This plate joins the two horizontal slides of a take-out robot. It passes on 1.2 kN m of tipping and up to 2.2 kN from each drive. Take x across the lower slide and y along it.

Six flanged size 25 guide blocks lie below, at x ±82 and y 52.5, −75, −200, tapped M8 on 45 (along y) x 57. Four more lie on top, at x −83 and 155, y −10 and 70, each 70 wide, fixed by M6 on 45 (along x) x 57. A reducer stands on top at (4, −183): 60 pilot, four M6 on a 70 circle, its pinion hanging below. A second drive's stand takes four M8 on a 70 circle at (168, −83). Two brackets need M8 at x 70 and 233, y 14 and 46. Buffers strike the edges at x −125, x 253 and y 105. A striker bar takes two M6 in the −y edge, at x −14 and 2. A sheet cover takes four M4: in the −y edge at x −86 and 226, and in each x edge at y −118. Two home switches take two M4 each: on top at x −33 and −7, y 30, and below at x 19, y 49 and 75. The lower one's lead comes up through a 12.5 hole at (19, 5). We build 300 a year.

Both sets of guide blocks need flat, parallel faces, so the plate is cut by laser from ground S235, 25 mm thick. The mill then makes the holes in its faces, and a jig those in its edges.

The M8 screws of the lower blocks come from above, and some lie under the upper blocks. Their heads are therefore sunk 10 mm. The stand's screws come from below and are sunk 12 mm.

Under the reducer, an 86 mm pocket leaves a 12 mm seat. M6 x 25 screws then reach 13 mm into the reducer, and their heads, which span 80 mm, fit inside the pocket.

The upper blocks' rows are 80 mm apart and each block is 70 wide. Four 10 mm pins pressed in at y 30 fill the gap, so they line up both rows without a milled shoulder.

Three edges are the stop faces for the buffers. The fourth, at y −243, carries the striker.

The model, in CadQuery:

```python
"""Carriage plate."""

import math
import cadquery as cq

PITCH = {3: 0.5, 4: 0.7, 5: 0.8, 6: 1, 8: 1.25, 10: 1.5, 12: 1.75}
CLEARANCE = {3: 3.4, 4: 4.5, 5: 5.5, 6: 6.6, 8: 9, 10: 11}
COUNTERBORE = {5: 10, 6: 11, 8: 14}
BLOCK_25_FLANGE = 14
BLOCK_25_HOLES = [(x, y) for x in (-22.5, 22.5) for y in (-28.5, 28.5)]
MODULE = 2
PINION_TEETH = 25
PINION_R = MODULE * PINION_TEETH / 2
RACK_BACK = 23
REDUCER_PILOT, REDUCER_PCD = 60, 70  # planetary reducers, by their output flange
REDUCER_SEAT = 12
DOWEL_L = 20
PRESS = 0.02
PILOT_PLAY = 0.03
LEAD_IN = 1
DATUM_PIN_D = 10  # dowels that fill the gap between two rows of guide blocks, and line both up
SWITCH_FOOT = 6
SWITCH_HOLES = (-13, 13)
SHEET = 2
TRAVERSE_RAIL_X = 82
TRAVERSE_BLOCK_Y = (52.5, -75, -200)
DECK_X, DECK_Y, DECK_T = (-125, 253), (-243, 105), 25
TRAVERSE_PINION_AT, DRIVE_POCKET = (4, -183), 86
STRIKER_X = -6
ARM_Y, CROSS_RAIL_Y, CROSS_BLOCK_X = 30, 40, (-83, 155)
CROSS_W = 130
CROSS_PINION_AT = (168, ARM_Y - CROSS_W / 2 - RACK_BACK - PINION_R)
CARRIER_W = 40
CARRIER_T = 12
CARRIER_X = (70, DECK_X[1] - CARRIER_W / 2)  # the rear one is flush with the plate, and takes the tail buffer with it
TRAVERSE_SWITCH_AT, CROSS_SWITCH_AT, SWITCH_LEAD_AT = (19, 62), (-20, ARM_Y), (19, 5)

# the rails of the lower slide run along y, those of the cross slide along x
TRAVERSE_BLOCK_SCREWS = [
    (x + v, y + u) for x in (-TRAVERSE_RAIL_X, TRAVERSE_RAIL_X) for y in TRAVERSE_BLOCK_Y for u, v in BLOCK_25_HOLES]
CROSS_BLOCK_SCREWS = [
    (x + u, ARM_Y + y + v) for x in CROSS_BLOCK_X for y in (-CROSS_RAIL_Y, CROSS_RAIL_Y) for u, v in BLOCK_25_HOLES]
CARRIER_SCREWS = [(x, ARM_Y + y) for x in CARRIER_X for y in (-16, 16)]
DECK_PINS = [(x + step, ARM_Y) for x in CROSS_BLOCK_X for step in (-12, 12)]

# workplanes on the faces of the plate, all facing out
top = cq.Workplane("XY")
front = cq.Workplane("XZ", origin=(0, DECK_Y[0], -DECK_T / 2))
left = cq.Workplane("ZY", origin=(DECK_X[0], -118, -DECK_T / 2))
right = cq.Workplane("YZ", origin=(DECK_X[1], -118, -DECK_T / 2))


def below(point):
    """A workplane on the underside, facing down, with its x along y."""
    return cq.Workplane("YX", origin=(*point, -DECK_T))


def tap(mouths, d, length, grip):
    """Blind tapped holes, with room under the screw and under the tap."""
    pitch = PITCH[d]
    end = math.ceil(length + 2 * pitch)
    thread = mouths.circle(d / 2).extrude(grip - end)
    core = mouths.circle(round(d - pitch, 1) / 2).extrude(grip - math.ceil(end + 2 * pitch))
    return thread.union(core)


plate = (
    cq.Workplane("XY")
    .box(DECK_X[1] - DECK_X[0], DECK_Y[1] - DECK_Y[0], DECK_T, centered=False)
    .translate((DECK_X[0], DECK_Y[0], -DECK_T))
    .edges("|Z").fillet(5)
)

# seat of the traverse reducer, with a lead-in at its mouth, and the pocket under it
pilot = REDUCER_PILOT + PILOT_PLAY
plate = (
    plate.copyWorkplane(top).pushPoints([TRAVERSE_PINION_AT]).cskHole(pilot, pilot + 2 * LEAD_IN, 90)
    .copyWorkplane(below(TRAVERSE_PINION_AT)).hole(DRIVE_POCKET, DECK_T - REDUCER_SEAT)
    .copyWorkplane(below(TRAVERSE_PINION_AT)).polarArray(REDUCER_PCD / 2, 45, 360, 4).hole(CLEARANCE[6])
)

# switch lead and datum pins
plate = (
    plate.copyWorkplane(top).pushPoints([SWITCH_LEAD_AT]).hole(12.5)
    .copyWorkplane(top).pushPoints(DECK_PINS).hole(DATUM_PIN_D - PRESS, DOWEL_L / 2 + 2)
)

# clearance holes, counterbored where the heads are sunk
plate = (
    plate.copyWorkplane(top).pushPoints(TRAVERSE_BLOCK_SCREWS)
    .cboreHole(CLEARANCE[8], COUNTERBORE[8], DECK_T - 15)
    # a key reaches the screws of the drive on the stand through these holes
    .copyWorkplane(below(CROSS_PINION_AT)).polarArray(REDUCER_PCD / 2, 45, 360, 4)
    .cboreHole(CLEARANCE[8], COUNTERBORE[8], DECK_T - 13)
)

# tapped holes
plate = (
    plate
    .cut(tap(top.pushPoints(CROSS_BLOCK_SCREWS), 6, 25, BLOCK_25_FLANGE))
    .cut(tap(top.pushPoints(CARRIER_SCREWS), 8, 25, CARRIER_T))
    .cut(tap(front.pushPoints([(STRIKER_X + x, 0) for x in (-8, 8)]), 6, 60, 50))
    .cut(tap(front.pushPoints([(x, 0) for x in (-86, 226)]), 4, 10, SHEET))
    .cut(tap(left, 4, 10, SHEET))
    .cut(tap(right, 4, 10, SHEET))
    .cut(tap(below(TRAVERSE_SWITCH_AT).pushPoints([(y, 0) for y in SWITCH_HOLES]), 4, 12, SWITCH_FOOT))
    .cut(tap(top.pushPoints([(CROSS_SWITCH_AT[0] + x, CROSS_SWITCH_AT[1]) for x in SWITCH_HOLES]), 4, 12, SWITCH_FOOT))
)

result = plate
```
